A prosthetic knee's frame slides 4 mm on a fixed 16 mm column. This part hangs under the frame's floor and holds the slide's bushes. Heights count from the floor's underside.

- Fixing points: four M5 screws from below, at 11 mm fore and aft and 20 mm to each side.
- Bushes: two, 18 mm outside and 15 mm long, end to end from −5 to 25 mm.
- Column: its shoulder is at 25 mm, rising to 29. Above it a tang 13.5 × 8.96 mm and 12 mm high must be kept from turning.
- Centring: a cylinder of 28 mm bore, open at the floor's underside, its edge chamfered by 1.5 mm.
- A light spring, 21.6 mm inside and 25.2 outside, stands on this part at 12 mm.
- A plunger with a 26 mm bore comes down over that spring. Its crown stops at 42 mm, and its lower rim at 2.7.
- A main spring, 27.5 mm outside, presses up from below at −5 mm.
- Worst load: 15 kN sideways on the upper bush, and 50 N m of twist. Three million steps.

Nested springs leave little wall. The light spring's 21.6 mm bore limits the tube to 21 mm, and the bushes take 18, so 1.5 mm remains. Aluminium would be poor there, so the sleeve is 42CrMo4, turned, milled, tumbled and blackened.

The bending grows toward the floor, and the section grows with it: 21 mm, then a 25 mm foot up to 12 mm, which also seats the light spring. At the foot's root 15 kN × 15.3 mm / 1,122 mm³ gives about 200 N/mm². Fillets of R1 and R1.5 stand at the top and the root of the 27.96 mm pilot, the lower one inside the cylinder's chamfer.

The flange is 34 × 53 × 5 mm. It takes the countersunk M5 heads and gives the main spring a flat seat.

The bore runs 36.5 mm deep, so the column's shoulder keeps 2.5 mm when the slide is in. A 7 mm cap closes it, with a 14.5 × 9 mm keyway that lets the tang slide but not turn.

The model, in build123d:

```python
"""Guide sleeve. z = 0 is the face that bears on the floor's underside; the flange seats the main spring, and the foot the light spring."""

from build123d import *

GAP = 1  # this and the next five lines only set how far the screws stand to each side
REAR_LINK_T = 16
ROCKER_T = 6
SIDE_T = 8
ROCKER_Y = REAR_LINK_T / 2 + GAP
SIDE_Y = ROCKER_Y + ROCKER_T + GAP
RUN = 0.04
LEAD = 0.3  # lead-in of bores
EDGE = 0.5  # chamfer of the sleeve's top rim
CLEARANCE = {3: 3.4, 4: 4.5, 5: 5.5, 6: 6.6, 10: 11}
SINK = 2.24  # head of an ISO 10642 screw, in diameters
BASE_Z = -22
BASE_W = 53
FRAME_SCREW_X = 11
FRAME_SCREW_Y = SIDE_Y + SIDE_T / 2
FLANGE_L, FLANGE_T, FLANGE_CORNER = 34, 5, 6
SLEEVE_D, SLEEVE_FOOT_D, SLEEVE_FOOT_H, SLEEVE_PILOT_H = 21, 25, 12, 2.2
SLEEVE_ROOT_R, FOOT_ROOT_R, PILOT_ROOT_R = 0.4, 1, 1.5
SLEEVE_TOP, SLEEVE_CAP_T = 16.5, 7
KEYWAY_L, KEYWAY_W, KEYWAY_R = 14.5, 9, 1.6  # through the sleeve's cap, for the column's tang
LINER_D = 18
PLUNGER_D = 28
ON_FLOOR = (Align.CENTER, Align.CENTER, Align.MIN)
FRAME_SCREWS = [(i * FRAME_SCREW_X, j * FRAME_SCREW_Y) for i in (-1, 1) for j in (-1, 1)]


def turned(*points):
    """The half section (radius, z), revolved about z."""
    with BuildPart() as part:
        with BuildSketch(Plane.XZ):
            with BuildLine():
                Polyline(*points, close=True)
            make_face()
        revolve(axis=Axis.Z)
    return part.part


def seat(d, depth, through=False):
    """A fitted bore with its lead-in, down from z = 0."""
    end = [(d / 2, LEAD - depth), (d / 2 + LEAD, -depth)] if through else [(d / 2, -depth)]
    return turned((0, 0), (d / 2 + LEAD, 0), (d / 2, -LEAD), *end, (0, -depth))


def countersunk(size, depth):
    head, hole = SINK * size / 2, CLEARANCE[size] / 2
    return turned((0, 0), (head, 0), (hole, hole - head), (hole, -depth), (0, -depth))


def cut(feature, *places):
    with Locations(*places):
        add(feature, mode=Mode.SUBTRACT)


def from_below(x, y, z=0):
    return Pos(x, y, z) * Rot(180, 0, 0)


with BuildPart() as sleeve:
    Cylinder(SLEEVE_D / 2, SLEEVE_TOP - BASE_Z, align=ON_FLOOR)
    chamfer(sleeve.edges().group_by(Axis.Z)[-1], EDGE)
    for d, height, radius in ((SLEEVE_FOOT_D, SLEEVE_FOOT_H, SLEEVE_ROOT_R), (PLUNGER_D - RUN, SLEEVE_PILOT_H, FOOT_ROOT_R)):
        Cylinder(d / 2, height, align=ON_FLOOR)
        root, rim = sleeve.edges().filter_by(GeomType.CIRCLE).filter_by_position(Axis.Z, height, height).sort_by(SortBy.RADIUS)
        fillet(root, radius)
    with BuildSketch():
        RectangleRounded(FLANGE_L, BASE_W, FLANGE_CORNER)
    extrude(amount=-FLANGE_T)
    fillet(sleeve.faces().filter_by(Plane.XY).sort_by(Axis.Z)[1].inner_wires()[0].edges(), PILOT_ROOT_R)
    cut(seat(LINER_D, SLEEVE_TOP - SLEEVE_CAP_T - BASE_Z + FLANGE_T), from_below(0, 0, -FLANGE_T))
    with BuildSketch(Plane.XY.offset(SLEEVE_TOP - BASE_Z)):
        RectangleRounded(KEYWAY_L, KEYWAY_W, KEYWAY_R)
    extrude(amount=-SLEEVE_CAP_T, mode=Mode.SUBTRACT)
    cut(countersunk(5, FLANGE_T), *[from_below(*at, -FLANGE_T) for at in FRAME_SCREWS])

result = sleeve.part
```
